On the front deck of an indoor robot base, a 3 mm steel sensor plate, 79 × 88 mm, with 4 mm corner radii and a notch 4 mm deep and 42 to 52 mm wide in the middle of its rear edge, needs a neat surround that beds it level and runs on over the fold where the deck starts to fall at 25 degrees; 300 a year. Measured back from that fold, the plate lies from 7 to 86 mm, its M4 weld studs, each with a 5.5 mm flange up to 1.4 mm thick at its root, go down through the deck at 18 and 70 mm, 35 mm either side of the centre line, and the tips of M3 sensor screws may come through at 31 and 73 mm, 21 mm either side. Deck screw heads at 28 and 76 mm leave 64 mm to each side, the hatch begins at 126 mm, and a trim begins 41 mm down the slope; nuts under the deck clamp plate and surround together.

A shallow shape with bevels on two planes is awkward in sheet but easy in a mould, so this is an ABS moulding. It parts on the faces that lie on the deck and needs no slides. But if the 3 mm walls of the recess and the holes were upright, the ABS would shrink tight on the mould there. So they open upward by 1 degree, which widens the recess by 0.05 mm a side at the top.

It stands 5 mm high. The recess leaves a 2 mm floor, to lay the 3 mm plate flush with the top, with 0.4 mm of play around it at the floor. The studs clamp that floor flat between plate and deck. Of the eight holes, four of 4.5 mm give room to the sensor screws' tips and four of 6.5 mm are for the studs. At 4.5 mm these too would keep out the studs' 5.5 mm flanges, and the plate would stand up to 1.4 mm proud; at 6.5 mm the flanges lie within the floor.

The rim is 60 mm to each side, clear of the deck screws, and bevels in by 10 mm. A bevel run out to nothing would not fill, so it ends in a 1.2 mm upright land. Hollows 2.4 mm deep under the thick rim even out the walls and limit sink marks. Channels are cut into the rim's outer side, 3 mm deep at the rear and 3.5 mm down the slope. They stop short of the recess, at the rear by a crest 0.55 mm thick at its top.

The model, in CadQuery:

```python
"""Sensor seat. x runs forward, y left and z up from the floor between the drive wheels; the fold lies at x = 256, z = 139."""

from math import cos, radians, sin
import cadquery as cq

SIDES = (1, -1)  # left, right; also front, rear
CLEAR = {2.2: 2.6, 2.5: 2.9, 3: 3.4, 4: 4.5, 5: 5.5, 6: 6.6, 8: 9}
DECK_Z = 139
CREASE_X, SLOPE = 256, 25
SEAT_REAR, SEAT_Y, SEAT_H, SEAT_BEVEL = 154, 60, 5, 10
SEAT_LAND = 1.2  # the bevel ends in a land that the mould can fill
SEAT_DRAFT = 0.0175  # 1 degree: so much a side for each mm of height
PLATE_REAR, PLATE_FRONT, PLATE_Y, PLATE_T = 170, 249, 44, 3
SENSOR_HOLES = [(204 + a * 21, b * 21) for a in SIDES for b in SIDES]
PLATE_STUDS = [(x, s * 35) for x in (186, 238) for s in SIDES]
STUD_HOLE = 6.5  # lets in the 5.5 mm flange at a weld stud's root
NOSE = cq.Plane((CREASE_X, 0, DECK_Z), (cos(radians(SLOPE)), 0, -sin(radians(SLOPE))), (sin(radians(SLOPE)), 0, cos(radians(SLOPE))))


def outline(*corners):
    """A polygon. A corner given as (x, y, r) is rounded."""
    face = cq.Face.makeFromWires(cq.Wire.makePolygon([cq.Vector(c[0], c[1], 0) for c in corners], close=True))
    for x, y, *r in corners:
        if r:
            corner = cq.Vector(x, y, 0)
            nearest = min(face.Vertices(), key=lambda v: (v.Center() - corner).Length)
            face = face.fillet2D(r[0], [nearest])
    return face.outerWire()


def across(*half):
    """An outline that is symmetric about the x axis."""
    return outline(*half, *[(x, -y, *r) for x, y, *r in reversed(half)])


def oblong(x0, x1, y0, y1):
    return outline((x0, y0), (x1, y0), (x1, y1), (x0, y1))


def loft(plane, *sections, ruled=False):
    """Each section is a height above the plane and an outline."""
    wires = [wire.moved(cq.Location(plane) * cq.Location((0, 0, z))) for z, wire in sections]
    return cq.Workplane(obj=cq.Solid.makeLoft(wires, ruled))


def drafted_holes(places, d, reach=8):
    """Each is d wide at its place, and opens upward."""
    cone = cq.Solid.makeCone(d / 2 - reach * SEAT_DRAFT, d / 2 + reach * SEAT_DRAFT, 2 * reach, cq.Vector(0, 0, -reach))
    return cq.Workplane(level).pushPoints(places).eachpoint(lambda loc: cone.moved(loc), True)


def plate_plan(gap=0.0):
    rear, y = PLATE_REAR - gap, PLATE_Y + gap
    return across((rear + 4, 21 - gap), (rear, 26 - gap), (rear, y, 4), (PLATE_FRONT + gap, y, 4))


def seat_hollows():
    hollows = loft(
        NOSE,
        (-2, across((-4, 56), (14, 56), (26, 40), (26, 26), (10, 22))),
        (2.4, across((-3, 49.5), (9, 49.5), (17, 38), (17, 27), (7, 23))),
    )
    for s in SIDES:
        hollows = hollows.union(loft(
            level,
            (0, oblong(SEAT_REAR + 8, CREASE_X - 8, s * (PLATE_Y + 2.5), s * (SEAT_Y - 6))),
            (2.4, oblong(SEAT_REAR + 12, CREASE_X - 9, s * (PLATE_Y + 3), s * (top_y - 0.5))),
        ))
    return hollows


top_y, past = SEAT_Y - SEAT_BEVEL, 20
mitre = cq.Plane(NOSE.origin, (0, 1, 0), NOSE.xDir + cq.Vector(1, 0, 0))
level = cq.Plane((0, 0, DECK_Z), (1, 0, 0), (0, 0, 1))
ahead = cq.Workplane(mitre).rect(400, 400).extrude(200)

deck = loft(
    level,
    *[
        (z, across((SEAT_REAR + less, SEAT_Y - less, r), (CREASE_X + past, SEAT_Y - less)))
        for z, less, r in ((0, 0, 8), (SEAT_LAND, 0.04, 8), (SEAT_H, SEAT_BEVEL, 4))
    ],
    ruled=True,
).cut(ahead)

sections = (
    (0, SEAT_Y, 15, (30, 42), 5),
    (SEAT_LAND, SEAT_Y - 0.04, 14.3, (29.3, 41.9), 5),
    (SEAT_H, top_y, 10, (19, 39.2), 4),
)
nose = loft(
    NOSE,
    *[(z, across((-past, y), (u, y, r), (*tip, r))) for z, y, u, tip, r in sections],
    ruled=True,
).intersect(ahead)

plate_pocket = loft(
    level,
    *[(SEAT_H - PLATE_T + up, plate_plan(0.4 + up * SEAT_DRAFT)) for up in (0, SEAT_H)],
    ruled=True,
)
rear_notch = loft(
    level,
    (2, across((SEAT_REAR, 34), (PLATE_REAR, 19))),
    (SEAT_H, across((SEAT_REAR, 38), (PLATE_REAR + 3, 20))),
)
nose_notch = loft(
    NOSE,
    (1.5, across((13, 18, 2), (32, 22))),
    (SEAT_H, across((10, 20, 3), (32, 25))),
)

result = (
    deck.union(nose)
    .cut(plate_pocket)
    .cut(rear_notch)
    .cut(nose_notch)
    .cut(seat_hollows())
    .cut(drafted_holes(PLATE_STUDS, STUD_HOLE))
    .cut(drafted_holes(SENSOR_HOLES, CLEAR[4]))
)
```
